- A basket round the heel of a work boot. It ties the boot to a plate under the heel, from which a load-bearing leg strut hangs when the heel lifts.
- Datum: the floor under the heel's middle. The boot is up to 94 mm wide.
- The plate's upright tab has its rear face 46 mm behind the datum. It is 56 mm wide and 80 mm high, with four 4 mm rivet holes 18 mm either side of the middle, 32 and 72 mm up.
- Two instep straps, 19 mm wide, pivot on 5 mm rivets on the outside, 30 mm ahead of the datum and 50 mm up. Each pulls up to 260 N.
- The tab brings in 14.4 N m sideways and 8.6 N m fore and aft on every step, and twice that at worst.
- Grit and wet. 200 a year, so no mould.

Printed nylon would suit the shape, but it bears only some 17 MPa over many steps. I bend the basket from 4 mm 7075-T6 sheet instead.

The back is flat over the tab's 56 mm, so the rivets clamp face to face. From there the walls turn forward at an inside radius of 22 mm, which is 5.5 times the thickness. Handbooks ask for 5 to 7 in this hard alloy, so the grain runs round the heel and a trial bend must show no cracks. The walls stand 100 mm apart inside, 3 mm clear of the boot on each side.

The back stands from 14 to 88 mm up, and the walls taper forward to round eyes of 10 mm radius for the strap rivets. Windows in the walls and round the rear corners save weight and leave a frame of broad members. I estimate about 100 MPa in them at the everyday load, a fifth of yield, still to be tested.

The four tab holes lie near the bends, so they are drilled in a jig afterwards. The finish is black anodising.

CAD program (build123d, mm):

```python
"""Heel cage."""

import math
from collections import namedtuple
from dataclasses import dataclass, replace
from functools import cache
from typing import NamedTuple
from build123d import *

X, Y, Z = Vector(1, 0, 0), Vector(0, 1, 0), Vector(0, 0, 1)
LEAD = 0.3  # lead-in of bores and shaft ends
PITCH = {3: 0.5, 4: 0.7, 5: 0.8, 6: 1, 8: 1.25, 10: 1.5}


class Rivet(NamedTuple):
    """A solid rivet, and the ISO 7093 washer that keeps its head off cloth or plastic."""
    d: float
    hole: float
    head: tuple  # across, high
    washer: tuple  # bore, outside, thick


BUCKLE_RIVET = Rivet(4, 4.1, (7, 2.4), (4.3, 12, 1))
STRAP_RIVET = Rivet(5, 5.1, (8.8, 3), (5.3, 15, 1))
CAGE_RIVET = BUCKLE_RIVET
STIRRUP_T = 6
HEEL_BACK = 40
SPINE_W = 56
CAGE_T, CAGE_HALF, CAGE_EYE, CAGE_UNDER, CAGE_TOP = 4, 50, (-30, 50), 14, 88  # the sheet's thickness
CAGE_R = CAGE_HALF - SPINE_W / 2  # its back is flat where it lies on the tab
CAGE_WINDOWS = (((-16, 52, 2), (8, 52, 2), (3, 66, 2)), ((18, 54, 6), (41, 42, 5), (41, 75, 5), (12, 66, 5)))  # corners: back along the wall, up, radius
CAGE_RIVETS, HEEL_WINDOW = [(x, z) for x in (-18, 18) for z in (32, 72)], (40, 72, 20)  # through back tab and cage: from, to and wide
STRAP_END = 10


def polar(radius, degrees):
    return Vector(radius * math.cos(math.radians(degrees)), radius * math.sin(math.radians(degrees)))


def rounded(*corners):
    """A face through corners (x, y), or (x, y, radius) where they are filleted."""
    points, ends, edges = [Vector(c[0], c[1]) for c in corners], [], []
    for k, point in enumerate(points):
        radius = corners[k][2] if len(corners[k]) > 2 else 0
        back, on = (points[k - 1] - point).normalized(), (points[(k + 1) % len(points)] - point).normalized()
        half = math.radians(back.get_angle(on)) / 2
        ends.append((point + back * (radius / math.tan(half)), point + on * (radius / math.tan(half))))
        if radius:
            edges.append(Edge.make_three_point_arc(ends[k][0], point + (back + on).normalized() * (radius / math.sin(half) - radius), ends[k][1]))
    edges += [Edge.make_line(ends[k - 1][1], ends[k][0]) for k in range(len(points)) if (ends[k - 1][1] - ends[k][0]).length > 1e-6]
    return Face(Wire(edges))


def tangent(first, second):
    """The outward direction, in degrees, of the line that leaves one circle (x, y, radius) for the next, anticlockwise."""
    dx, dy = second[0] - first[0], second[1] - first[1]
    return math.degrees(math.atan2(dy, dx) - math.acos((first[2] - second[2]) / math.hypot(dx, dy)))


def wrapped(*circles):
    """A face inside a line drawn anticlockwise round circles (x, y, radius); 0 is a corner, a negative radius a hollow."""
    edges = []
    for k, (x, y, radius) in enumerate(circles):
        last = circles[k - 1]
        enter, leave = tangent(last, circles[k]), tangent(circles[k], circles[(k + 1) % len(circles)])
        edges.append(Edge.make_line(Vector(last[:2]) + polar(last[2], enter), Vector(x, y) + polar(radius, enter)))
        if radius:
            sweep = (leave - enter) % 360 - 360 * (radius < 0)
            edges.append(Edge.make_three_point_arc(*(Vector(x, y) + polar(radius, enter + sweep * share) for share in (0, 0.5, 1))))
    return Face(Wire(edges))


@dataclass(frozen=True)
class Drilling:
    """A hole from its mouth. kind: drill, flat (flat floor), ream, bore (bored to a flat floor) or tap. head: a counterbore (across, deep)."""
    kind: str
    at: tuple
    into: Vector
    d: float
    depth: float
    through: bool = False
    head: tuple = None
    pitch: float = None
    lead: float = LEAD

    @property
    def thread(self):
        return self.pitch or PITCH[self.d]

    @property
    def pilot(self):
        """The drill that opens it, and how deep that cuts its full size."""
        if self.kind == "tap":
            return math.ceil((self.d - self.thread) * 10 - 1e-6) / 10, self.depth + 3 * self.thread * (not self.through)
        if self.kind == "ream":
            return round(self.d, 1) - (0.2 if self.d <= 13 else 0.25), self.depth + (not self.through)
        return math.floor(4 * self.d - 2) / 4 if self.kind == "bore" else self.d, self.depth

    def mirrored(self):
        return replace(self, at=(-self.at[0], *self.at[1:]), into=Vector(-self.into.X, self.into.Y, self.into.Z))

    def solid(self):
        r, (core, deep) = self.d / 2, self.pilot
        lead = self.lead if self.kind in ("ream", "bore") else 0
        mouth = [(self.head[0] / 2, 0), (self.head[0] / 2, self.head[1]), (r, self.head[1])] if self.head else [(r + lead, 0), (r, lead)]
        if self.through:
            floor = [(r, self.depth - lead), (r + lead, self.depth), (0, self.depth)]
        elif self.kind in ("flat", "bore"):
            floor = [(r, self.depth), (0, self.depth)]
        else:
            floor = [(r, self.depth), (core / 2, self.depth), (core / 2, deep), (0, deep + 0.3 * core)]
        section = Wire.make_polygon([(x, 0, z) for x, z in dict.fromkeys([(0, 0), *mouth, *floor])])
        return Plane(self.at, z_dir=self.into) * Solid.revolve(Face(section), 360, Axis.Z)


def drilled(holes):
    return [hole.solid() for hole in holes]


Bend = namedtuple("Bend", "start across angle radius allowance reach before")


class Folded:
    """A flat blank that is bent about straight lines. Its base lies `lift` above `plane`; layers with the same bends nest."""

    def __init__(self, plane, thickness, lift=0, k=0.5):
        self.base, self.thickness, self.lift, self.k, self.chains = plane.offset(lift).location, thickness, lift, k, []
        self.restart()

    def restart(self, heading=X, spot=(0, 0)):
        """Begins another run of bends from the base."""
        self.frame, self.heading, self.spot = self.base, heading, Vector(spot)
        self.chains.append([])
        return self

    def fold(self, run, angle, inside, skew=0, reach=400):
        """After `run` along the heading, bends up by `angle` about a line that is skewed from square."""
        start, across = self.spot + self.heading * run, self.heading.rotate(Axis.Z, skew)
        allowance = math.radians(abs(angle)) * (inside + self.k * self.thickness)
        bend = Bend(start, across, angle, inside, allowance, reach, self.frame)
        self.chains[-1].append(bend)
        self.frame, self.spot = self.bent(bend), start + self.heading * (allowance / across.dot(self.heading))
        return self

    def bent(self, bend, share=1):
        """The frame of the blank after a bend, or after a share of it."""
        axis = Axis(bend.start + Z * (self.thickness + bend.radius if bend.angle > 0 else -bend.radius), bend.across.cross(Z))
        return bend.before * Pos(axis.position) * Location((0, 0, 0), axis.direction, bend.angle * share) * Pos(-axis.position - bend.across * (bend.allowance * share))

    def over(self, point):
        """The frame of the blank at a point of the last run of bends."""
        frame = self.base
        for bend in self.chains[-1]:
            share = (point - bend.start).dot(bend.across) / bend.allowance
            frame = self.bent(bend, min(share, 1)) if share > 0 else frame
        return frame

    def turn(self, run, angle, radius, skew=0):
        """The same, with the radius of the face that `lift` is measured from."""
        return self.fold(run, angle, radius - self.lift - self.thickness if angle > 0 else radius + self.lift, skew)

    def onto(self, plane, radius):
        """Bends over to lie on another plane, whose origin is further on."""
        point, normal = self.local(plane.offset(self.lift).origin), self.local(self.frame.position + plane.z_dir) - self.local(self.frame.position)
        across = Vector(normal.X, normal.Y).normalized()
        across *= math.copysign(1, across.dot(self.heading))
        angle = math.degrees(math.atan2(-normal.dot(across), normal.Z))
        setback = (radius - math.copysign(1, angle) * self.lift) * math.tan(math.radians(abs(angle)) / 2)
        run = (point - self.spot).dot(normal) / self.heading.dot(normal) - setback / across.dot(self.heading)
        return self.turn(run, angle, radius, math.degrees(math.atan2(self.heading.cross(across).Z, self.heading.dot(across))))

    def local(self, point):
        return (self.frame.inverse() * Pos(point)).position

    def flat(self, point):
        """Where a point over the last face lies in the blank."""
        return Vector(self.local(point).X, self.local(point).Y)

    def run_to(self, point):
        return (self.flat(point) - self.spot).dot(self.heading)

    def here(self, run=0, height=0):
        """A frame on the last face: x along the heading, z through the stock from its base."""
        return self.frame * Plane(self.spot + self.heading * run + Z * height, self.heading, Z).location

    def zone(self, bend, blank):
        """The part of the blank that lies in a bend, rolled round its axis."""
        along, t = Z.cross(bend.across), self.thickness
        corners = [Vector(v) - bend.start for v in blank.vertices()]
        ends = [sorted(c.dot(along) for c in corners if abs(c.dot(bend.across) - s) < 1e-4) for s in (0, bend.allowance)]
        axis = Axis(bend.start + Z * (t + bend.radius if bend.angle > 0 else -bend.radius), bend.across.cross(Z) * math.copysign(1, bend.angle))

        def section(share):
            a, b = (bend.start + along * (ends[0][k] + (ends[1][k] - ends[0][k]) * share) for k in (0, -1))
            return Wire.make_polygon([a, b, b + Z * t, a + Z * t]).rotate(axis, abs(bend.angle) * share)

        if all(abs(ends[0][k] - ends[1][k]) < 1e-5 for k in (0, -1)):
            return Solid.revolve(Face(section(0)), abs(bend.angle), axis)
        steps = max(4, round(abs(bend.angle) / 15))
        return Solid.make_loft([section(k / steps) for k in range(steps + 1)])

    def opening(self, window):
        """The room of a window that reaches into the last run of bends; its walls stand square to the sheet."""
        shares, middle = [k / 8 for k in range(9)], Plane(self.over(window.center()) * Pos(window.center()))
        rays = [[Axis(self.over(point) * Pos(point)) for point in edge.positions(shares)] for edge in window.outer_wire().order_edges()]
        rims = [Wire([Edge.make_spline([middle.offset(height).intersect(ray) for ray in row], parameters=shares) for row in rays]) for height in (-2 * self.thickness, 2 * self.thickness)]
        return Solid.make_loft(rims, ruled=True)

    def solid(self, blank):
        def between(bend, near, far):
            along = Z.cross(bend.across) * bend.reach
            a, b = bend.start + bend.across * near, bend.start + bend.across * far
            return Face(Wire.make_polygon([a - along, b - along, b + along, a + along]))

        faces, solids = [(self.base, blank)], []
        for chain in self.chains:
            parent = 0
            for bend in chain:
                frame, face = faces[parent]
                solids.append(frame * self.zone(bend, face & between(bend, 0, bend.allowance)))
                faces[parent] = frame, face - between(bend, 0, 2000)
                faces.append((self.bent(bend), face & between(bend, bend.allowance, 2000)))
                parent = len(faces) - 1
        solids += [frame * Solid.extrude(flat, Z * self.thickness) for frame, face in faces if face for flat in face.faces()]
        return solids[0].fuse(*solids[1:], tol=1e-4) if len(solids) > 1 else solids[0]


def band(start, end, width, corner=0):
    """The blank of a straight strap."""
    side = Z.cross((Vector(end) - Vector(start)).normalized()) * (width / 2)
    return rounded(*((p.X, p.Y, corner) for p in (Vector(start) - side, Vector(end) - side, Vector(end) + side, Vector(start) + side)))


def punched(blank, d, *centres):
    return blank.cut(*(Pos(centre) * Face(Wire.make_circle(d / 2)) for centre in centres)).face()


CAGE_HOLES = [Drilling("drill", (x, HEEL_BACK + STIRRUP_T + CAGE_T, z), -Y, CAGE_RIVET.hole, CAGE_T, True) for x, z in CAGE_RIVETS]


def heel_window(x, floor):
    low, high, wide = HEEL_WINDOW
    return band((x, floor + low), (x, floor + high), wide, wide / 2)


def heel_cage():
    """Its bends, its outline with the strap eyes, and the windows of one wall. In the blank x runs round the heel, and y up from the floor."""
    back, flat, (eye_y, eye_z) = HEEL_BACK + STIRRUP_T, CAGE_HALF - CAGE_R, CAGE_EYE
    fold = Folded(Plane((0, back, 0), -X, Y), CAGE_T)
    for heading in (-X, X):
        fold.restart(heading).turn(flat, -90, CAGE_R)
    wall = fold.spot.X + back - CAGE_R
    half = [(flat - 10, CAGE_UNDER + 10, 10), (wall - 2, 12, -32), (wall - eye_y, eye_z, STRAP_END), (wall + 5, 52, 20), (wall - 20, 62, 20), (flat - 10, CAGE_TOP - 10, 10)]
    outline = wrapped(*half, *((-x, z, r) for x, z, r in half[::-1])).cut(heel_window(0, 0)).face()
    outline = punched(outline, STRAP_RIVET.hole, *((way * (wall - eye_y), eye_z) for way in (1, -1)))
    return fold, outline, [rounded(*((wall - y, z, r) for y, z, r in corners)) for corners in CAGE_WINDOWS]


@cache
def make_heel_cage():
    """An open basket of sheet round the heel; the origin is on the floor under the heel's middle."""
    fold, outline, (front, rear) = heel_cage()
    windows = [fold.frame * Solid.extrude(front, Z * CAGE_T), fold.opening(rear)]
    with BuildPart() as cage:
        add(fold.solid(outline))
        add([*windows, *(window.mirror(Plane.YZ) for window in windows)], mode=Mode.SUBTRACT)
        add(drilled(CAGE_HOLES), mode=Mode.SUBTRACT)
    return cage.part


result = make_heel_cage()
```
